A 3.5 kg cleaning robot needs a front shell, 1,000,000 a year, that takes knocks at 0.3 m/s and signals them by sliding back 3.5 mm or swinging 0.93° each way about its middle guide. From the robot's axis at floor level (y rearward, z up), it runs on 4 mm posts at (0, −148) and (±108, −103), between faces at z 72.8 and 75.2; it must break beams at x ±88, y −135.75 at half stroke, in 3.4 mm slots open above z 43.5, while springs push it forward at x ±65, z 37 with 2 to 5 N. A strip that carries the robot's 34 N when lifted joins it at z 17.5, at eight points on radius 170, 13.5, 27.5, 55 and 84.5° either side of the nose; sensors look out through 46 × 10 mm at the nose, z 58, and an upright 36 × 12 mm at 82° to the right, z 51. A 1.2 mm trim is glued on its rim, from radius 161.5 to 170.6, and the rim slides back under a fixed panel of radius 161 with its underside at z 77.4. The strip's ramp rises round the shell's foot, its inner face running from radius 173.35 at z 17.5 to 175.15 at z 19.5.

The shell must slide, swing and survive knocks, so it is one ABS moulding with a 2.4 mm wall, 175 mm in radius at its foot and drafted 1°.

Three tongues, 14 mm wide and 2 mm thick, fill z 73 to 75 and leave 0.2 mm above and below. Their slots are 7.5 mm long: the 4 mm post plus 3.5 mm of travel. The middle slot is 4.4 mm wide and acts as the pivot. At 0.93° the outer guides move 45 × 0.0162 = 0.73 mm sideways, so their slots are 6.4 mm wide, with 1.2 mm a side.

Two thin flags hang to z 45 and reach the beams after 1.75 mm. Eight ribs tie the strip's screw bosses to the wall, so the lifting load goes into the shell. Slides form the two windows, and a lifter clears the space above each boss. At this volume those moving cores are worth having in place of separate brackets.

CAD program (CadQuery, mm):

```python
"""Bumper."""

from math import cos, radians, sin, tan
import cadquery as cq

SKIN = 2
SHELL_T = 2.4  # the bumper's wall
DRAFT = 1
RIB_DRAFT = 0.6
LAND = 2.7  # a moulded seat is straight over its land only
LEAD_IN = 0.4
PLAY = 0.2
SMALL = 2.2
PILOT = {SMALL: 1.7}
BOSS = {SMALL: 5}
SIDES = (1, -1)  # left, right
BODY_R, BUMPER_R, TOP_Z = 174, 175, 80
SHOULDER_Z = 75
CREST_R = 171.6
BUMPER_END = 9
DECK_Z = 77.4
RIM = [(161.5, 76.2), (166.2, 77.7), (170.6, TOP_Z)]
TRIM_T = 1.2
BUMPER_Z = 17.5
BUMPER_HEEL = 2
BUMPER_TRAVEL = 3.5
STRIP_SCREW_R, STRIP_SCREW_ANGLES, STRIP_BOSS_Z = 170, (13.5, 27.5, 55, 84.5), 26
FRONT_WINDOW, FRONT_WINDOW_Z = (46, 10), 58
SIDE_WINDOW, SIDE_WINDOW_Z, SIDE_WINDOW_ANGLE = (36, 12), 51, -82
GUIDES = [(0, -148), (108, -103), (-108, -103)]  # posts that guide the bumper
GUIDE_D, TONGUE_Z, TONGUE_W, SWING_PLAY = 4, 73, 14, 1.2
FLAG_X, FLAG_Y, FLAG_Z = 88, -137.5, 45
FAR = 400

ORIGIN, X_AXIS, Z_AXIS = (0, 0, 0), (1, 0, 0), (0, 0, 1)


def bearing_from_nose(r, angle):
    return r * cos(radians(angle - 90)), r * sin(radians(angle - 90))


def slot_prism(run, r, z0, z1, lean):
    """A slot along x, its end centres at -run and run, that has radius r at z0 and leans inward toward z1."""
    end_r = r - abs(z1 - z0) * tan(radians(lean))
    middle = (
        cq.Workplane("YZ", origin=(-run, 0, 0))
        .polyline([(-r, z0), (r, z0), (end_r, z1), (-end_r, z1)])
        .close()
        .extrude(2 * run)
    )
    end = (
        cq.Workplane("YZ", origin=(run, 0, 0))
        .polyline([(0, z0), (-r, z0), (-end_r, z1), (0, z1)])
        .close()
        .revolve(180, (0, 0, 0), (0, 1, 0))
    )
    return middle.union(end).union(end.rotate(ORIGIN, Z_AXIS, 180))


def turned(points, start=90, sweep=360):
    """A section of (radius, z) points, revolved about z."""
    return (
        cq.Workplane("XZ")
        .polyline(points)
        .close()
        .revolve(sweep, (0, 0, 0), (0, 1, 0))
        .rotate(ORIGIN, Z_AXIS, start)
    )


def outer_r(foot_r, foot_z, z):
    return foot_r - (z - foot_z) * tan(radians(DRAFT))


def rim_line(drop):
    return [(r, z - drop) for r, z in RIM]


def side_wall(foot_r, foot_z):
    """The wall and its dished rim, from the rim's inner edge underneath round to the same edge on top."""
    seat, under = rim_line(TRIM_T), rim_line(TRIM_T + SKIN)
    shoulder_r = outer_r(foot_r, foot_z, SHOULDER_Z)
    return (
        cq.Workplane("XZ")
        .moveTo(*under[0])
        .threePointArc(under[1], under[2])
        .lineTo(shoulder_r - SHELL_T, SHOULDER_Z)
        .lineTo(foot_r - SHELL_T, foot_z)
        .lineTo(foot_r, foot_z)
        .lineTo(shoulder_r, SHOULDER_Z)
        .lineTo(CREST_R + foot_r - BODY_R, TOP_Z)
        .lineTo(*RIM[2])
        .lineTo(*seat[2])
        .threePointArc(seat[1], seat[0])
        .close()
        .revolve(360, (0, 0, 0), (0, 1, 0))
        .rotate(ORIGIN, Z_AXIS, 90)
    )


def window(size, z, angle, upright):
    """A window's core, flared outward through the wall."""
    core = slot_prism((size[0] - size[1]) / 2, size[1] / 2 + 2.2, BUMPER_R + 3, BUMPER_R - 7, 18)
    if upright:
        core = core.rotate(ORIGIN, Z_AXIS, 90)
    return core.rotate(ORIGIN, X_AXIS, 90).translate((0, 0, z)).rotate(ORIGIN, Z_AXIS, angle)


bumper = side_wall(BUMPER_R, BUMPER_Z)
end_y, z0, z1 = BUMPER_END + 0.6, BUMPER_Z - 1, TOP_Z + 1
bumper = bumper.cut(
    cq.Workplane("YZ", origin=(-FAR, 0, 0))
    .polyline([(end_y, z0), (FAR, z0), (FAR, z1), (end_y - (z1 - z0) * tan(radians(RIB_DRAFT)), z1)])
    .close()
    .extrude(2 * FAR)
)

# slotted tongues, flags for the light barriers, and screw ribs: the middle slot is the pivot, and the outer two are wide enough to let it swing
rim_disc = cq.Workplane("XY", origin=(0, 0, TONGUE_Z)).circle(RIM[0][0] + 0.05).extrude(SKIN)
for (x, y), play in zip(GUIDES, (PLAY, SWING_PLAY, SWING_PLAY)):
    tongue = (
        cq.Workplane("XY", origin=(x, y - 12.25, TONGUE_Z))
        .rect(TONGUE_W, 35.5)
        .extrude(SKIN)
        .intersect(rim_disc)
    )
    guide_slot = (
        cq.Workplane("XY", origin=(x, y - BUMPER_TRAVEL / 2, TONGUE_Z))
        .rect(GUIDE_D + 2 * play, BUMPER_TRAVEL + GUIDE_D)
        .extrude(DECK_Z - TONGUE_Z)
        .edges("|Z")
        .fillet(GUIDE_D / 2 - PLAY)
    )
    bumper = bumper.union(tongue).cut(guide_slot)

wall = turned([
    (0, BUMPER_Z),
    (BUMPER_R - 1, BUMPER_Z),
    (outer_r(BUMPER_R - 1, BUMPER_Z, SHOULDER_Z), SHOULDER_Z),
    (RIM[2][0], RIM[2][1] - 2),
    (RIM[0][0], TONGUE_Z + 1),
    (0, TONGUE_Z + 1),
])
for s in SIDES:
    flag = (
        cq.Workplane("XY", origin=(s * FLAG_X, FLAG_Y - 9.85, TOP_Z))
        .rect(1.6, 20.3)
        .extrude(FLAG_Z - TOP_Z, taper=RIB_DRAFT)
    )
    bumper = bumper.union(flag.intersect(wall))

rib_run = (BUMPER_R + 3 - STRIP_SCREW_R) / 2
screw_rib = slot_prism(rib_run, BOSS[SMALL] / 2 + 0.5, TOP_Z, BUMPER_Z, RIB_DRAFT).translate(
    (STRIP_SCREW_R + rib_run, 0, 0)
)
for s in SIDES:
    for a in STRIP_SCREW_ANGLES:
        bumper = bumper.union(screw_rib.rotate(ORIGIN, Z_AXIS, s * a - 90).intersect(wall))

# clears the strip's ramp
bumper = bumper.cut(turned([
    (BUMPER_R - BUMPER_HEEL, BUMPER_Z - PLAY),
    (BUMPER_R + 1, BUMPER_Z - PLAY),
    (BUMPER_R + 1, BUMPER_Z + BUMPER_HEEL + 1.2),
]))

# screw holes with a lead-in at their mouth, drafted down to a straight land
seat_r, seat_top = PILOT[SMALL] / 2, STRIP_BOSS_Z - 1.6
mouth_r = seat_r + (seat_top - BUMPER_Z - LEAD_IN - LAND) * tan(radians(RIB_DRAFT))
screw_seat = turned([
    (0, BUMPER_Z),
    (mouth_r + LEAD_IN, BUMPER_Z),
    (mouth_r, BUMPER_Z + LEAD_IN),
    (seat_r, seat_top - LAND),
    (seat_r, seat_top),
    (0, seat_top),
])
for s in SIDES:
    for a in STRIP_SCREW_ANGLES:
        x, y = bearing_from_nose(STRIP_SCREW_R, a)
        bumper = bumper.cut(screw_seat.translate((s * x, y, 0)))

# the two windows, and a lifter above each screw boss
bumper = bumper.cut(window(FRONT_WINDOW, FRONT_WINDOW_Z, 0, False))
bumper = bumper.cut(window(SIDE_WINDOW, SIDE_WINDOW_Z, SIDE_WINDOW_ANGLE, True))
room = turned(
    [(150, STRIP_BOSS_Z), *[(outer_r(BUMPER_R, BUMPER_Z, z) - SHELL_T, z) for z in (STRIP_BOSS_Z, 72)], (150, 72)],
    -92,
    4,
)
for s in SIDES:
    for a in STRIP_SCREW_ANGLES:
        bumper = bumper.cut(room.rotate(ORIGIN, Z_AXIS, s * a))

result = bumper
```
